A soft hose, 12.7 mm across, whips over the pool floor behind a cleaner, and loose rings are to keep it and its fixed collars from rubbing. The collars are 22 mm across; each ring sits between two of them, must turn and slide there but never pass over one, and has to run on plaster, tile or a vinyl liner without marking it. Sand gets everywhere, the only load is the light hose itself, and 320,000 rings are needed a year.

The ring is a tyre that rolls as the hose sweeps sideways. At 35 mm across it holds the hose about 10 mm off the floor and the collars about 6 mm, so the ring wears first.

TPU resists abrasion and is soft enough for a liner. It moulds in a simple tool parted round the middle, which matters at this number. The tread is rounded across its 10 mm width, so it has no sharp edge to scratch when the hose tilts.

A plain bore close to the hose would jam with sand. I make the bore 23 mm and let three round lobes ride on the hose with 0.4 mm of play. Sand washes out between them.

The lobes are also the stop. The open bore just passes over a 22 mm collar, but the lobes can't. They are 1.5 mm shorter than the ring at each end, so the rim laps over the collar's edge before they touch.

The model, in build123d:

```python
"""Wear ring."""

from build123d import *

HOSE_D = 12.7
RING_D = 35
RING_W = 10
RING_BORE = 23


def profile(points, plane=Plane.XZ):
    """A closed sketch of lines; a point with a third entry is the middle of an arc."""
    ring, edges, k = [*points, points[0]], [], 0
    while k < len(points):
        if len(ring[k + 1]) == 3:
            edges.append(Edge.make_three_point_arc(ring[k], ring[k + 1][:2], ring[k + 2]))
            k += 2
        else:
            edges.append(Edge.make_line(ring[k], ring[k + 1]))
            k += 1
    return plane * Face(Wire(edges))


r, bore, half = RING_D / 2, RING_BORE / 2, RING_W / 2
with BuildPart() as ring:
    revolve(profile([(bore + 0.1, -half), (r - 4, -half), (r, 0, "arc"), (r - 4, half), (bore + 0.1, half), (bore, 0)]), Axis.Z)
    with BuildSketch():  # three lobes ride on the hose
        with PolarLocations(HOSE_D / 2 + 0.4 + 4, 3):
            Circle(4)
    extrude(amount=half - 1.5, both=True)

result = ring.part
```
